A hand-set iris on a fan inlet opens and shuts when a flat ring turns 15 degrees about the fan's axis; this toothed piece, fixed to the ring's face, lets a pinion turn it. The ring runs from 302 to 355 mm radius. The pinion has 12 teeth of module 2, 20 degrees, on an axis 336 mm from the fan's, and covers 0.8 to 4.6 mm from the ring's face. Its gearbox can give 6 N m. The drive is slow, outdoors and dusty, and 50 are wanted each year.

The axis distance leaves a pitch radius of 336 − 12 = 324 mm, a gear of 324 teeth. The ring turns only 15 degrees, or 13.5 teeth, so I cut just 19 of them and keep spare teeth for the mesh at both ends.

It is a laser profile in 4 mm S235, teeth included, welded to the ring and then zinc plated with it. In a slow hand drive a laser-cut flank is good enough; on so large a gear it is nearly straight and is drawn so. The teeth are thinned by 0.2 mm, which gives backlash against dust and cutting error.

At 6 N m the pinion pushes with 500 N. Over the 3.2 mm of shared width that bends a tooth with about 500 / (3.2 × 2 × 0.47) = 166 MPa, under S235's yield. The body reaches in to 304 mm, which leaves 17.5 mm under the teeth.

CAD program (CadQuery, mm):

```python
"""Iris sector. The fan's axis is Z; the ring's face lies on z = 4, and the gearbox is on the side of z = 0."""

from math import acos, cos, degrees, radians, sin, tan
import cadquery as cq

RIGHT, LEFT = SIDES = (-1, 1)
SECTOR_TEETH = 324
MODULE = 2
SECTOR_T = 4
SECTOR_SPAN = (-2, 16)
SECTOR_INNER = 304
BACKLASH = 0.4


def polar(r, angle):
    return r * cos(radians(angle)), r * sin(radians(angle))


def involute_teeth(teeth, first, last):
    """The outline of teeth first to last of a 20 degree gear, anticlockwise; tooth 0 stands on +x."""
    pitch = MODULE * teeth / 2
    base, root, tip = pitch * cos(radians(20)), pitch - 1.25 * MODULE, pitch + MODULE
    inv = lambda r: degrees(tan(acos(min(base / r, 1))) - acos(min(base / r, 1)))
    half = lambda r: 90 / teeth - degrees(BACKLASH / 4 / pitch) + inv(pitch) - inv(r)
    radii = [root, tip] if teeth > 150 else [root, base, *(pitch + f * MODULE for f in (-0.15, 0.2, 0.6)), tip]
    return [polar(r, 360 * k / teeth + way * half(r)) for k in range(first, last + 1) for way in (-1, 1) for r in radii[::-way]]


a0, a1 = (360 * (k + way / 2) / SECTOR_TEETH for k, way in zip(SECTOR_SPAN, SIDES))
root = MODULE * (SECTOR_TEETH / 2 - 1.25)
sector = (
    cq.Workplane("XY")
    .polyline([polar(SECTOR_INNER, a0), polar(root, a0), *involute_teeth(SECTOR_TEETH, *SECTOR_SPAN), polar(root, a1), polar(SECTOR_INNER, a1)])
    .threePointArc(polar(SECTOR_INNER, (a0 + a1) / 2), polar(SECTOR_INNER, a0))
    .close()
    .extrude(SECTOR_T)
)

result = sector
```
